Three Hall sensors must stand at exact angles round a motor shaft, and this part holds them there. Heights are from the circuit board's top, radii from the shaft's axis.

Each sensor body is 1.5 mm thick radially, 4.1 wide and 3.1 high. Its centre is at height 7.6 and radius 21.2, at 129, 177 and 225 degrees. They are soldered to the board before the carrier goes on, and must stay within 1 degree of their places on it.

The 1.6 mm board has 3.2 mm holes for M3 screws at radius 31.5, at 117, 177 and 237 degrees, and two 2 mm holes at radius 21.4, at 153 and 201 degrees. A magnet ring of 37 mm diameter spins inside the sensors, and fixed insulation starts at radius 25.5, nowhere lower than 5.4. The rotor above can come down to 10.6. The motor runs warm; 12,000 a year.

Bent sensor legs can't guarantee an angle, so each body goes into a moulded pocket. The pockets are 2 x 4.6 mm at the bottom and narrow by 0.6 degrees a side, which guides the sensors in. At the body's top about 0.15 mm of play remains on each side, or 0.4 degrees at radius 21.2.

Two 1.8 mm pegs enter the board's 2 mm holes and add at most 0.3 degrees, so the total stays under 1 degree.

The pockets' towers are 10.2 mm high, 0.4 mm below the rotor's lowest place. Their inner faces stand about 0.9 mm off the magnet ring. Walls are about 1 mm, thin enough to keep the sensors near the magnet.

A curved strip, 2 mm thick, joins the towers, and three short arms lead to eyes under the board's own screws. No extra fasteners are needed. Glass-filled PBT keeps its size when warm, and everything draws in one straight pull.

CAD program (FreeCAD, mm):

```python
"""Sensor carrier."""

import math

import FreeCAD as App
import Part
from FreeCAD import Vector

M3_CLEAR = 3.2


def polar(radius, angle):
    return Vector(radius * math.cos(math.radians(angle)), radius * math.sin(math.radians(angle)), 0)


SENSOR_MIDDLE = 177  # the middle sensor's angle
POST_RADIUS, POST_ANGLES = 31.5, [SENSOR_MIDDLE + a for a in (-60, 0, 60)]
POSTS = [polar(POST_RADIUS, a) for a in POST_ANGLES]
BOARD_T = 1.6
HALL_RADIUS, HALL_ANGLES = 21.2, [SENSOR_MIDDLE + a for a in (-48, 0, 48)]
CARRIER_T, CARRIER_IN, CARRIER_OUT = 2, 19.2, 23.5
CARRIER_ARM, CARRIER_EYE = 3.5, 7
TOWER, POCKET = (3.8, 6.6, 10.2), (2, 4.6, 9.3)
PEG_D = 1.8
PEGS = [polar(21.4, SENSOR_MIDDLE + a) for a in (-24, 24)]
Z = Vector(0, 0, 1)


def slope(length, degrees):
    return length * math.tan(math.radians(degrees))


def cone(d, start, end, angle):
    """d across at start, narrowing by the angle toward end."""
    height = abs(end - start)
    return Part.makeCone(d / 2, d / 2 - slope(height, angle), height, Vector(0, 0, start), Vector(0, 0, end - start))


def rectangle(length, width, z):
    """A rectangular wire centred on the z axis."""
    x, y = length / 2, width / 2
    return Part.makePolygon([Vector(-x, -y, z), Vector(x, -y, z), Vector(x, y, z), Vector(-x, y, z), Vector(-x, -y, z)])


def tapered(length, width, height, taper):
    """A block on z = 0 whose four sides lean inward by the taper."""
    inset = 2 * slope(height, taper)
    return Part.makeLoft([rectangle(length, width, 0), rectangle(length - inset, width - inset, height)], True, True)


def arc_slot():
    """The curved bar through the sensors, with round ends."""
    first, last = POST_ANGLES[0], POST_ANGLES[-1]
    middle, end_radius = (CARRIER_IN + CARRIER_OUT) / 2, (CARRIER_OUT - CARRIER_IN) / 2
    first_tip = polar(middle, first) + polar(end_radius, first - 90)
    last_tip = polar(middle, last) + polar(end_radius, last + 90)
    edges = [
        Part.Arc(polar(CARRIER_OUT, first), polar(CARRIER_OUT, SENSOR_MIDDLE), polar(CARRIER_OUT, last)).toShape(),
        Part.Arc(polar(CARRIER_OUT, last), last_tip, polar(CARRIER_IN, last)).toShape(),
        Part.Arc(polar(CARRIER_IN, last), polar(CARRIER_IN, SENSOR_MIDDLE), polar(CARRIER_IN, first)).toShape(),
        Part.Arc(polar(CARRIER_IN, first), first_tip, polar(CARRIER_OUT, first)).toShape(),
    ]
    return Part.Face(Part.Wire(edges)).extrude(Vector(0, 0, CARRIER_T))


pieces = []
for angle in POST_ANGLES:
    arm = Part.makeBox(
        POST_RADIUS - CARRIER_OUT + 2, CARRIER_ARM, CARRIER_T, Vector(CARRIER_OUT - 2, -CARRIER_ARM / 2, 0)
    )
    pieces.append(arm.rotated(Vector(0, 0, 0), Z, angle))
pieces += [Part.makeCylinder(CARRIER_EYE / 2, CARRIER_T, p) for p in POSTS]
carrier = arc_slot().multiFuse(pieces).removeSplitter()
for p in POSTS:
    carrier = carrier.cut(Part.makeCylinder(M3_CLEAR / 2, CARRIER_T + 2, p - Z))

for angle in HALL_ANGLES:
    place = App.Placement(polar(HALL_RADIUS, angle), App.Rotation(Z, angle)).toMatrix()
    carrier = carrier.fuse(tapered(*TOWER, 0.6).transformed(place)).removeSplitter()
    carrier = carrier.cut(tapered(*POCKET, 0.6).transformed(place))

carrier = carrier.multiFuse([cone(PEG_D, 0, -BOARD_T, 2).translated(p) for p in PEGS]).removeSplitter()

result = carrier
Part.show(result)
```
